- Sealed hull of a tethered sewer crawler; it carries everything else. Datum: centre of the middle axle, x right, y forward, z up.
- Each flank: axles at y −80, 0 and 80, 10 mm idler pins at ±40, gears 44 across. Inner bearings end at x ±39: 26 × 5 mm, the front one 28 × 7.
- Below z 25: two 32 mm motors at x ±16.25, from y 0 back to −136; ahead of them a clutch housing 65.8 wide, to y 56.
- Above: circuit boards 60 wide and a converter 15 high.
- Rear: cable connector, axis at z 24, M5 at ±21, ±18; pull 2 kN. It brings in 150 V DC and the earth, whose M3 screw is at x 22, y −140.5, z 29.
- Front: guard block, M6 at ±12.5, ±15 about z −8; landing 1.8 kN. M12 cable gland at z 39.
- Beneath: carriage brace, M5 at x ±41.5, y ±125.
- All four long sides must open for service.
- 10 m of water; up to 1 bar over inside.
- 150 a year.

Motors, boards and gears each need a dry room that opens to its own side, so I mill one block of 6061, 94 × 320 × 79 mm, and hard-anodise it. A casting would need a pattern for 150 a year and the same machining afterwards. The hard layer insulates, and would close a bore by about 0.05 mm, so I mask the bearing seats, the pin holes and an 8 mm spot round the earth screw, with its thread.

The motor bay is cut 55 mm deep from below and the board bay 20 mm from above, with a 4 mm floor between. A 46 × 20 mm hatch passes the wires. Each flank has a gear gallery 8 mm deep, drawn in between the gears so that the cover's screws can stand close.

The bay is 66 mm wide at the motors, which leaves 6 mm of wall for the 5 mm bearings. At the front it narrows to 62, and the 8 mm wall takes the 7 mm bearing. One bar on a 6 mm wall 55 mm high gives only about 6 MPa, so the bearings set the walls, not the water. The cover seals' grooves are cut here, and the covers' sealing faces stay plain.

The part in CadQuery (millimetres):

```python
"""Body."""

import math
import cadquery as cq

BOTH = (-1, 1)


def corners(u, v):
    return [(a * u, b * v) for a in BOTH for b in BOTH]


def sideways(side, x):
    """A plane on the left or right that looks outward, with its own y up."""
    return cq.Plane((side * x, 0, 0), (0, side, 0), (side, 0, 0))


PITCH = {2: 0.4, 2.5: 0.45, 3: 0.5, 4: 0.7, 5: 0.8, 6: 1, 8: 1.25, 10: 1.5}  # ISO 261
TAP_DRILL = {2: 1.6, 2.5: 2.05, 3: 2.5, 4: 3.3, 5: 4.2, 6: 5, 8: 6.8, 10: 8.5}
CLEARANCE = {2: 2.4, 2.5: 2.9, 3: 3.4, 4: 4.5, 5: 5.5, 6: 6.6, 8: 9}  # ISO 273
SINK = 2.24  # ISO 10642 head, in thread diameters
GLAND = {1: (1.3, 0.8), 1.5: (2.1, 1.15), 2: (2.7, 1.5)}  # ISO 3601 groove width and depth, by cord
BEARINGS = {6001: (12, 28, 8), 6002: (15, 32, 9), 6004: (20, 42, 12), 6802: (15, 24, 5), 6803: (17, 26, 5), 6804: (20, 32, 7), 6902: (15, 28, 7), 6903: (17, 30, 7)}  # ISO 15
LEAD_IN = 0.5
TIGHT = 0.02
HOUSING = {d: d - 0.01 for d in (24, 26, 28, 30, 32, 42)}  # N7
MODULE = 2
TEETH = 20
GEAR_STEP = MODULE * TEETH
TRAIN = [k * GEAR_STEP for k in range(-2, 3)]
IDLERS = [(u, 0) for u in TRAIN[1::2]]
GALLERY_R, GALLERY_SEAL_R, WAIST = 23, 25.5, 25
WAIST_SCREWS = [(u + GEAR_STEP / 2, s * WAIST) for u in TRAIN[:-1] for s in BOTH]
IDLER_PIN = 10
AXLE_Y = TRAIN[-1]
BODY_X, BODY_Y, BODY_LOW, BODY_TOP, BODY_CORNER = 47, 160, -30, 49, 6
FLOOR_LOW, FLOOR_TOP = 25, 29  # the floor between motors and boards
MOTOR_BAY, BOARD_BAY = (66, 290, 9), (64, 292, 6.5)  # width, length, corner radius
BEVEL_BAY = (62, 80)  # width and length of the motor bay's front end, where the walls take the drive axles
SEAL_LAND = 3
HATCH_Y = -125  # wire way through the floor
GALLERY_X = 39
SIDE_SCREWS = WAIST_SCREWS + [(-112, 0), (112, 0)]
BELLY_SCREWS = corners(41.5, 13) + corners(41.5, 67) + corners(24, 154)
TOP_SCREWS = [(s * 40.5, y) for s in BOTH for y in (-146, -104, -35, 25, 84, 146)]  # in reach when the camera's lift, which stands on the top cover, is up, driven or wound by hand
DRIVE_SCREWS = [(-5.5, 19), (5.5, 19), (-11, 43.5), (0, 43.5), (11, 43.5)]
POST_H = 4
BOARD_Z = FLOOR_TOP + POST_H
DRIVER_Y = {"left": -26, "right": 29}
DRIVER_HOLES = corners(22, 21)
CONTROLLER_Y = 89
CONTROLLER_HOLES = corners(22, 26)
CONVERTER_Y = -83
CONVERTER_HOLES = corners(25.4, 24.1)
NOSE_GLAND_Z = 39
RESISTORS = {"left": (4, 111), "right": (4, 133)}
RESISTOR_WIRES = (-26.5, 127)
EARTH = (22, -140.5)
BRACE_SCREWS = corners(41.5, 125)
GUARD_Z = -8
GUARD_SCREWS = corners(12.5, 15)
SOCKET_Z = 24
BLOCK_SCREWS = corners(21, 18)
FILL_VALVE = (-10, 30)
AIR_HOLE = (FILL_VALVE[0], 10)


def bore(plane, points, *steps, lead=0, point=False):
    """Stepped holes, (diameter, depth) from the mouth inward."""
    outline, depth = [(0, 0), (steps[0][0] / 2 + lead, 0)], lead
    for k, (d, end) in enumerate(steps):
        if k or lead:
            outline.append((d / 2, -depth))
        outline.append((d / 2, -end))
        depth = end
    tip = steps[-1][0] / 2 / math.tan(math.radians(59)) if point else 0
    outline.append((0, -depth - tip))
    tool = cq.Workplane("XZ").polyline(outline).close().revolve(360, (0, 0, 0), (0, 1, 0)).val()
    return cq.Workplane(plane).pushPoints(points).eachpoint(lambda loc: tool.moved(loc), True)


def tap(plane, points, d, engaged):
    """Blind tapped holes for screws that reach in by engaged."""
    thread = engaged + 1.5 * PITCH[d]
    return bore(plane, points, (d, thread), (TAP_DRILL[d], thread + 1.6 * PITCH[d]), point=True)


def countersink(plane, points, d, through):
    return bore(plane, points, (CLEARANCE[d], through), lead=(SINK * d - CLEARANCE[d]) / 2)


def seat(number):
    """The step that takes a ball bearing."""
    return HOUSING[BEARINGS[number][1]], BEARINGS[number][2]


def rebate(d):
    """The step for a 1 mm O-ring under the flange of a fitting."""
    return d + 2 * GLAND[1][0], GLAND[1][1]


def seal_groove(plane, line, cord):
    """Face groove for an O-ring; line(plane, grow) is the area inside its centre line, grown by so much."""
    width, depth = GLAND[cord]
    return line(plane, width / 2).extrude(-depth).cut(line(plane, -width / 2).extrude(-depth))


def rounded(plane, size, grow=0):
    area = cq.Sketch().rect(size[0] + 2 * grow, size[1] + 2 * grow).vertices().fillet(size[2] + grow)
    return cq.Workplane(plane).placeSketch(area)


def gallery(plane, radius):
    """Room for five gears, drawn in at the waists to pass the cover's screws."""
    reach = math.hypot(GEAR_STEP / 2, WAIST)
    u, v = radius * GEAR_STEP / 2 / reach, radius * WAIST / reach  # where gear and waist arcs meet
    dip = WAIST - (reach - radius)
    line = cq.Workplane(plane).moveTo(TRAIN[0] + u, v)
    for s in (1, -1):
        for k in TRAIN[1:-1]:
            line = line.threePointArc((s * (k - GEAR_STEP / 2), s * dip), (s * (k - u), s * v))
            line = line.threePointArc((s * k, s * radius), (s * (k + u), s * v))
        k = TRAIN[-1]
        line = line.threePointArc((s * (k - GEAR_STEP / 2), s * dip), (s * (k - u), s * v))
        line = line.threePointArc((s * (k + radius), 0), (s * (k - u), -s * v))
    return line.close()


def gallery_line(plane, grow):
    return gallery(plane, GALLERY_SEAL_R + grow)


def belly_line(plane, grow):
    return rounded(plane, MOTOR_BAY, SEAL_LAND + grow)


def top_line(plane, grow):
    return rounded(plane, BOARD_BAY, SEAL_LAND + grow)


belly = cq.Plane((0, 0, BODY_LOW), (1, 0, 0), (0, 0, -1))
main_bay = cq.Plane((0, -BEVEL_BAY[1] / 2, BODY_LOW), (1, 0, 0), (0, 0, -1))
top = cq.Plane((0, 0, BODY_TOP), (1, 0, 0), (0, 0, 1))
deck = cq.Plane((0, 0, FLOOR_TOP), (1, 0, 0), (0, 0, 1))
hatch = cq.Plane((0, HATCH_Y, FLOOR_TOP), (1, 0, 0), (0, 0, 1))
boards = cq.Plane((0, 0, BOARD_Z), (1, 0, 0), (0, 0, 1))
rear = cq.Plane((0, -BODY_Y, SOCKET_Z), (1, 0, 0), (0, -1, 0))
nose = cq.Plane((0, BODY_Y, NOSE_GLAND_Z), (1, 0, 0), (0, 1, 0))
guard = cq.Plane((0, BODY_Y, GUARD_Z), (1, 0, 0), (0, 1, 0))
posts = [(u, v + y) for y in DRIVER_Y.values() for u, v in DRIVER_HOLES] + [(u, v + CONTROLLER_Y) for u, v in CONTROLLER_HOLES]
converter = [(u, v + CONVERTER_Y) for u, v in CONVERTER_HOLES]
floor, wall = FLOOR_TOP - FLOOR_LOW, GALLERY_X - MOTOR_BAY[0] / 2

body = (
    cq.Workplane("XY", origin=(0, 0, BODY_LOW))
    .box(2 * BODY_X, 2 * BODY_Y, BODY_TOP - BODY_LOW, centered=(True, True, False))
    .edges("|Z")
    .chamfer(BODY_CORNER)
)

# motors below and boards above
body = (
    body.cut(rounded(belly, (BEVEL_BAY[0], *MOTOR_BAY[1:])).extrude(BODY_LOW - FLOOR_LOW))
    .cut(rounded(main_bay, (MOTOR_BAY[0], MOTOR_BAY[1] - BEVEL_BAY[1], MOTOR_BAY[2])).extrude(BODY_LOW - FLOOR_LOW))
    .cut(rounded(top, BOARD_BAY).extrude(FLOOR_TOP - BODY_TOP))
    .cut(rounded(hatch, (46, 20, 6.5)).extrude(-floor))
    .union(cq.Workplane(deck).pushPoints(posts).circle(3.4).extrude(POST_H))
    .cut(bore(boards, posts, (3, POST_H + floor)))
    .cut(bore(deck, converter + list(RESISTORS.values()), (3, floor)))
    .cut(bore(deck, [RESISTOR_WIRES], (8, floor)))
    .cut(countersink(deck, DRIVE_SCREWS, 4, floor))
    .cut(tap(deck, [EARTH], 3, 4.25))
    .cut(seal_groove(belly, belly_line, 2))
    .cut(seal_groove(top, top_line, 2))
    .cut(tap(belly, BELLY_SCREWS, 4, 6))
    .cut(tap(belly, BRACE_SCREWS, 5, 9))
    .cut(tap(top, TOP_SCREWS, 4, 9.5))
)

# a gear gallery in each flank
for side in BOTH:
    flank, inside = sideways(side, BODY_X), sideways(side, GALLERY_X)
    body = (
        body.cut(gallery(flank, GALLERY_R).extrude(GALLERY_X - BODY_X))
        .cut(seal_groove(flank, gallery_line, 2))
        .cut(bore(inside, [(-side * AXLE_Y, 0), (0, 0)], seat(6803), (23, wall), lead=LEAD_IN))
        .cut(bore(inside, [(side * AXLE_Y, 0)], seat(6902), (26, GALLERY_X - BEVEL_BAY[0] / 2), lead=LEAD_IN))
        .cut(bore(inside, IDLERS, (IDLER_PIN - TIGHT, wall)))
        .cut(tap(flank, SIDE_SCREWS, 4, 7))
    )

body = (
    body.cut(bore(rear, [(0, 0)], (18, 26)))
    .cut(bore(rear, [AIR_HOLE], (2.7, BODY_Y - BOARD_BAY[1] / 2)))
    .cut(tap(rear, BLOCK_SCREWS, 5, 8))
    .cut(bore(nose, [(0, 0)], rebate(12), (12, 10.5), (10.5, BODY_Y - BOARD_BAY[1] / 2)))  # M12 x 1.5 for the cable gland
    .cut(tap(guard, GUARD_SCREWS, 6, 9))
)

result = body
```
